Three of these slide 13 mm in a gripper's aluminium body, 120° apart, and carry the fingers; 1,200 a year. From the inner end, 18 to 5 mm from the axis, and from the underside: the guide is 20.5 mm wide, with three grooves a side centred 4, 10 and 16 mm up, 30.5 across, with 15° flanks. A steel hook, 15 wide and 3.94 thick on a 4 mm neck, drives it with 4,660 N square to a slope that starts 13 mm out and leans in 13 for 16 up, its bearing face 6 mm behind that slope. A 53 mm disc spans 23.5 to 24.7 mm up; a finger carrier sits above it on M6 screws at 30 and 54 mm with 10 mm sleeves; and two jaws take a switching unit, 12.8 × 7.8 × 30.5 mm, under the outer end, on an M3 screw at 37 mm, 3.4 mm left of the middle as seen from the axis. The tilt is 240 Nm.

Hook and guide both rub, so the jaw is 16MnCr5, milled from square bar, case-hardened, ground and blackened. It is 61 mm long with a 20 mm core and three ribs a side, 30 mm across. Six ribs spread the tilt, where a single pair would carry three times the pressure.

The T-slot is 4 mm deep and 15.4 mm wide behind lips 6 mm thick, with an 8 mm throat. It runs right through, so it can be broached, and round reliefs in its corners let the grinding wheel run out.

The inner end is mitred over 4 mm, which leaves 0.6 mm between closed jaws. For 22 mm the nose is only 23.2 mm high and passes under the disc; the rest is 25 mm, so the finger carrier clears the disc. A channel 13 mm wide and 8 mm high underneath takes the switching unit. All jaws have it, so there is one kind to make and stock.

The model, in build123d:

```python
"""Base jaw."""

from math import atan2, cos, degrees, radians, sin, tan
from build123d import *

EDGE = 0.3
PISTON_STROKE = 16
JAW_STROKE = 13
JAW_L, JAW_W, JAW_H = 61, 20, 25
JAW_NOSE_L, JAW_NOSE_H = 22, 23.2
JAW_TIP_W, JAW_MITRE_L = 16, 4  # closed, the three mitred noses stand 0.6 apart
RIBS, RIB_PITCH, RIB_Z = 3, 6, 4
RIB_SPAN, RIB_TIP, RIB_FLANK = 30, 2, 15
RIB_HEIGHTS = [RIB_Z + k * RIB_PITCH for k in range(RIBS)]
JAW_PLAN = [(JAW_TIP_W / 2, 0), (RIB_SPAN / 2, JAW_MITRE_L), (RIB_SPAN / 2, JAW_L)]
JAW_SCREW_X, JAW_SCREW_PITCH = 30, 24
JAW_SCREWS = (JAW_SCREW_X, JAW_SCREW_X + JAW_SCREW_PITCH)
JAW_M = 6
JAW_THREAD = 13
JAW_CORE_DEPTH = 14.5
SLEEVE_D = 10
SLEEVE_SEAT = 3
CHANNEL_W, CHANNEL_H = 13, 8
CHANNEL_X, CHANNEL_CORNER = 30, 3
SLOPE = degrees(atan2(JAW_STROKE, PISTON_STROKE))
SLOPE_FOOT_X = 13
LIP_T, LIP_L, SLOT_T, SLOT_W, THROAT_W = 6, 24, 4, 15.4, 8  # the lips end square, LIP_L up the slope
SLOT_ROOT, SLOT_DIP = 0.8, 0.12  # round reliefs in the T-slot's corners, in which the grinding wheel runs out
HOLDER_M = 3
HOLDER_THREAD = 6
HOLDER_SCREW_AT = (37, 3.4)
PITCH = {2.5: 0.45, 3: 0.5, 5: 0.8, 6: 1, 8: 1.25, 10: 1.5}
CORE = {2.5: 2.05, 3: 2.5, 5: 4.2, 6: 5, 8: 6.8, 10: 8.5}
DRILL_POINT = 118
CUT = Mode.SUBTRACT
UP = (Align.CENTER, Align.CENTER, Align.MIN)
DOWN = (Align.CENTER, Align.CENTER, Align.MAX)


def above(z, points):
    return Locations(*[Pos(x, y, z) for x, y in points])


def below(z, points):
    return Locations(*[Pos(x, y, z) * Rot(180, 0, 0) for x, y in points])


def turned(outline):
    """The solid of revolution of an outline of (radius, z) about the z axis."""
    with BuildPart() as part:
        with BuildSketch(Plane.XZ):
            Polygon(*outline, align=None)
        revolve(axis=Axis.Z)
    return part.part


def point_length(d):
    return d / 2 / tan(radians(DRILL_POINT / 2))


def hole(d, depth, lead=0, flat=False):
    """A drilled hole that runs down from z = 0, with a lead-in at its mouth."""
    mouth = [(d / 2 + lead, 0), (d / 2, -lead)] if lead else [(d / 2, 0)]
    return turned([(0, 0), *mouth, (d / 2, -depth), (0, -depth - (0 if flat else point_length(d)))])


def core_depth(m, thread):
    return thread + 2 * PITCH[m]


def tapped(m, thread, depth=None, lead=EDGE):
    """A tapped hole: the thread at its major diameter, and the core hole beyond it."""
    return hole(m, thread, lead, flat=True) + hole(CORE[m], depth or core_depth(m, thread))


def rib_half(y):
    """Half the thickness of a rib at y from the jaw's middle."""
    return RIB_TIP / 2 + (RIB_SPAN / 2 - y) * tan(radians(RIB_FLANK))


def ribbed_flank(side_gap=0, flank_gap=0):
    """(y, z) up one toothed flank of a jaw, or with gaps, of its guide."""
    root, tip = JAW_W / 2 + side_gap, RIB_SPAN / 2 + side_gap
    return [(y, z + way * (rib_half(y) + flank_gap)) for z in RIB_HEIGHTS for y, way in ((root, -1), (tip, -1), (tip, 1), (root, 1))]


def both_flanks(flank):
    return flank + [(-y, z) for y, z in reversed(flank)]


def t_slot(stock=0):
    """The T-slot's section across its slope: y, and the depth behind the sloping face. stock: left on its two bearing faces."""
    with BuildSketch() as section:
        with Locations((0, LIP_T + SLOT_T / 2)):
            Rectangle(SLOT_W - 2 * SLOT_ROOT, SLOT_T - 2 * stock)
            with GridLocations(SLOT_W - 2 * SLOT_ROOT, 0, 2, 1):
                SlotOverall(SLOT_T + 2 * SLOT_DIP, 2 * SLOT_ROOT, rotation=90)
    return section.sketch


def across(slope):
    """The plane square to a slope, with x along y and y along the slope's normal."""
    return Plane(slope.origin, x_dir=(0, 1, 0), z_dir=slope.x_dir)


def slope_plane(x, z):
    """The plane of the jaw's slope through (x, 0, z); its x runs down the slope and its z points outward."""
    s = radians(SLOPE)
    return Plane((x, 0, z), x_dir=(sin(s), 0, -cos(s)), z_dir=(cos(s), 0, sin(s)))


JAW_SLOPE = slope_plane(SLOPE_FOOT_X, 0)

half = JAW_W / 2
with BuildPart() as part:
    with BuildSketch(Plane.YZ):
        Polygon(*both_flanks([(half, 0), *ribbed_flank(), (half, JAW_H)]), align=None)
    extrude(amount=JAW_L)
    with BuildSketch():  # the mitred nose also leads the jaw into its guide
        Polygon(*[(x, y) for y, x in both_flanks(JAW_PLAN)], align=None)
    extrude(amount=JAW_H, dir=(0, 0, 1), mode=Mode.INTERSECT)
    with Locations((0, 0, JAW_NOSE_H)):  # the nose runs under the cover disc
        Box(2 * JAW_NOSE_L, RIB_SPAN, JAW_H, align=UP, mode=CUT)
    with Locations(JAW_SLOPE):
        Box(2 * JAW_L, 2 * RIB_SPAN, JAW_H, align=DOWN, mode=CUT)
        Box(2 * JAW_L, THROAT_W, LIP_T, align=UP, mode=CUT)
        with Locations((-LIP_L, 0, 0)):
            Box(JAW_L, RIB_SPAN, LIP_T + SLOT_T, align=(Align.MAX, Align.CENTER, Align.MIN), mode=CUT)
    with BuildSketch(across(JAW_SLOPE)):
        add(t_slot())
    extrude(amount=JAW_L, both=True, mode=CUT)
    with BuildSketch():
        with Locations((JAW_L, 0)):
            RectangleRounded(2 * (JAW_L - CHANNEL_X), CHANNEL_W, CHANNEL_CORNER)
    extrude(amount=CHANNEL_H, mode=CUT)
    with above(JAW_H, [(x, 0) for x in JAW_SCREWS]):
        add(hole(SLEEVE_D, SLEEVE_SEAT, EDGE, flat=True) + tapped(JAW_M, JAW_THREAD, JAW_CORE_DEPTH), mode=CUT)
    with below(CHANNEL_H, [HOLDER_SCREW_AT]):
        add(tapped(HOLDER_M, HOLDER_THREAD), mode=CUT)

result = part.part
```
